Eight of these hold down the vehicle's deck and the floats beneath it, so we need 16 a year. Take the top of the aluminium roof plate as datum.

The plate is 10 mm thick and has an M10 thread right through it. Above it lie floats with a 37 mm hole. The deck skin comes next, 5 mm thick, with a 39 mm hole and its outer face at 140 mm. The floats push upward with about 2.6 kN in all, shared by the eight.

The floats and the skin must not be crushed when the fixing is tightened. Nothing may stand more than 5 mm above the deck, because cables lie across it. The part is always in seawater and has to come out with a hand key.

Each bush holds 2.6 kN / 8 = 325 N, which is little. What matters is that the screw clamps against the bush and not through the foam. The bush therefore stands on the roof plate and reaches exactly to the deck's outer face, 140 mm up.

Acetal does not corrode and keeps the screw away from the foam. It turns easily from bar. The 36 mm shank passes the 37 mm holes. A 48 mm flange, 3 mm thick, overlaps the skin's hole by 4.5 mm all round and stays low enough for the cables; its rim is chamfered 2 mm.

The screw's head bears 100 mm above the plate, at the bottom of a 25 mm well. An M10×110 then fills the 10 mm thread, and its 16 mm head lies 33 mm below the flange's top. The rest of the bore is 11 mm.

The head bears on only π/4 × (16² − 11²) = 106 mm² of acetal, which yields at about 65 MPa. An M10's usual 40 N m would clamp with 40 / (0.2 × 0.010) = 20 kN, or 190 MPa, and crush the seat. Tighten the screw to 5 N m: that gives 2.5 kN, or 24 MPa, and is still far above the 325 N. Medium-strength thread locker keeps the screw in place when the acetal creeps, and a hand key still frees it.

CAD program (FreeCAD, mm):

```python
"""Deck bush."""

import FreeCAD as App
import Part
from FreeCAD import Vector

FLOOR_Z, PLATE, BAY_H = 433, 12, 300
BAY_Z = FLOOR_Z + PLATE
ROOF_Z = BAY_Z + BAY_H
ROOF_T = 10
FLOAT_T = 50
FLOAT_Z = ROOF_Z + ROOF_T
CORE_Z = FLOAT_Z + FLOAT_T
DECK_Z = CORE_Z + 90
BUSH_D = 36
BUSH_FLANGE = 48
BUSH_LIP = 3
BUSH_MOUTH = 25
DECK_BUSH_GRIP = 100
C = 0.5  # edge break and lead-in


def bush_section(length, grip):
    r, top = BUSH_D / 2, length + BUSH_LIP
    return [(5.5, 0, C), (r, 0, 1), (r, length), (BUSH_FLANGE / 2, length, C), (BUSH_FLANGE / 2, top, 2), (BUSH_MOUTH / 2, top, 1), (BUSH_MOUTH / 2, grip), (5.5, grip)]


DECK_BUSH = bush_section(DECK_Z - FLOAT_Z, DECK_BUSH_GRIP)


def outline(points):
    """Face in the XZ plane from (x, z) or (x, z, chamfer) corners."""
    corners = [Vector(p[0], 0, p[1]) for p in points]
    knots = []
    for k, p in enumerate(points):
        here = corners[k]
        if len(p) > 2:
            back = corners[k - 1] - here
            on = corners[(k + 1) % len(corners)] - here
            knots += [here + back * (p[2] / back.Length), here + on * (p[2] / on.Length)]
        else:
            knots.append(here)
    return Part.Face(Part.makePolygon(knots + [knots[0]]))


def turn(section):
    return outline(section).revolve(Vector(0, 0, 0), Vector(0, 0, 1), 360)


result = turn(DECK_BUSH)
Part.show(result)
```
